In the two largest joints of a palletizing robot arm, one hollow shaft carries everything that turns at motor speed, while a 40 mm tube turns slowly inside it. Measured from the front end of the gear's wave generator seat, its neighbours are the generator (bore 48 mm) from 0 to 19 mm, a lip seal for a 50 mm track from 20 to 24, ball bearings 50 x 65 x 7 at 25 to 32 and 73 to 80, a bonded magnet ring (bore 58) from 40 to 65, the brake's hub (bore 48) from 84 to 90 and an encoder disc (bore 46) from 104.5 to 108.5. It runs at up to 2,670 rpm with 10 N m at peak, in grease ahead of the seal and dry behind it, and 400 are needed a year.

The tube inside and the bearings outside leave little room for a wall, so the bore comes first: 42 mm, 1 mm clear of the tube all round. The wall under the generator is then 3 mm, where 10 N m gives 10,000 / (2π x 22.5² x 3) = 1 MPa. The thinnest place, 2 mm, is under the encoder disc, which takes no torque.

The shaft is turned from 42CrMo4. From a 62 mm collar, which stops the magnet ring, the diameters step down both ways, so each neighbour slides on from its own end. Generator and brake hub get 0.06 mm of press, the bearings 0.01 mm, and the magnet ring 0.05 mm of play for adhesive. Behind the hub's seat the shaft drops to 47.8 mm, so the hub is pressed over its last 6 mm only.

The seal's lip rubs at π x 0.05 x 2,670 / 60 = 7 m/s, so its track is hardened and ground. The step up to it from the generator's seat is 1 mm high and only 0.3 mm of it is chamfered, so on a bare shaft the lip could catch on the rest. The step is also the generator's stop and has to stay, so the shaft enters the seal from behind with a thin tapered sleeve, 50.2 mm outside, over the generator's seat and up against the step. The sleeve is drawn off forward before the generator is pressed on.

CAD program (OpenSCAD, mm):

```openscad
// Rotor shaft 45. z runs back from the joint's output face; the front end of the wave generator's seat, the brief's datum, is at z = 52.

$fn = 96;

PILOT_PLAY = 0.05;
LEAD_IN = 0.3;

// The frame's sizes
journal_seat = 50;
shaft_bore = 42;
cam_seat = 48;
shoulder = 54;
rotor_seat = 58;
collar = 62;
hub_seat = 48;
disc_seat = 46;
hub_press = 0.06;
brake_w = 18;

GEAR_WALL = 13;
REAR_FLANGE = 8;
REAR_SPIGOT = 2;
READER = 3;
DISC = 4;
AIR_GAP = 0.5;

// The joint's sizes
gear_start = 18;
cup_l = 53;
spline_w = 19;
stator_l = 39;
stack = 25;

// The depth of each station behind the joint's output face
gear_end = gear_start + cup_l;
wall_end = gear_end + GEAR_WALL;
stator_start = wall_end + 1;
rotor_start = stator_start + (stator_l - stack) / 2;
housing_end = stator_start + stator_l + REAR_SPIGOT + 1;
brake_start = housing_end + REAR_FLANGE;
brake_end = brake_start + brake_w;
disc_start = brake_end + READER + AIR_GAP;

// The seats of the wave generator, the bearings (k5) and the brake's hub
cam_d = cam_seat + hub_press;
journal_d = journal_seat + 0.01;
hub_d = hub_seat + hub_press;

start = gear_end - spline_w;
end = disc_start + DISC;
journal = housing_end - REAR_SPIGOT;

// The step from cam_d to journal_d is the generator's stop; a tapered sleeve on the generator's seat takes the seal's lip over it
outside = [
    [cam_d, gear_end],
    [journal_d, wall_end],
    [shoulder, rotor_start - 3],
    [collar, rotor_start],
    [rotor_seat - PILOT_PLAY, rotor_start + stack],
    [shoulder, journal],
    [journal_d, brake_start + 1],
    [hub_d, brake_start + 7],
    [hub_seat - 0.2, disc_start],
    [disc_seat - PILOT_PLAY, end]
];

function stairs(start, steps) = [
    for (i = [0 : len(steps) - 1])
        for (z = [i == 0 ? start : steps[i - 1][1], steps[i][1]])
            [steps[i][0] / 2, z]
];

// A lead-in on each outer corner of a counterclockwise outline, save at steps too low for one
function lead_ins(corners, lead_in) = [
    for (i = [0 : len(corners) - 1])
        let (
            n = len(corners),
            b = corners[i],
            to_a = corners[(i + n - 1) % n] - b,
            to_c = corners[(i + 1) % n] - b,
            size = min(lead_in, round(4 * min(norm(to_a), norm(to_c))) / 10),
            edge = size >= 0.2 && cross(to_c, to_a) > 0
        )
        each edge
            ? [b + to_a / norm(to_a) * size, b + to_c / norm(to_c) * size]
            : [b]
];

// The half section of a turned piece from z = start: [diameter, to z] of each step outside, around a plain bore
module half_section(start, outside, bore, lead_in) {
    end = outside[len(outside) - 1][1];
    polygon(lead_ins(concat(stairs(start, outside), [[bore / 2, end], [bore / 2, start]]), lead_in));
}

rotate_extrude()
    half_section(start, outside, shaft_bore, LEAD_IN);
```
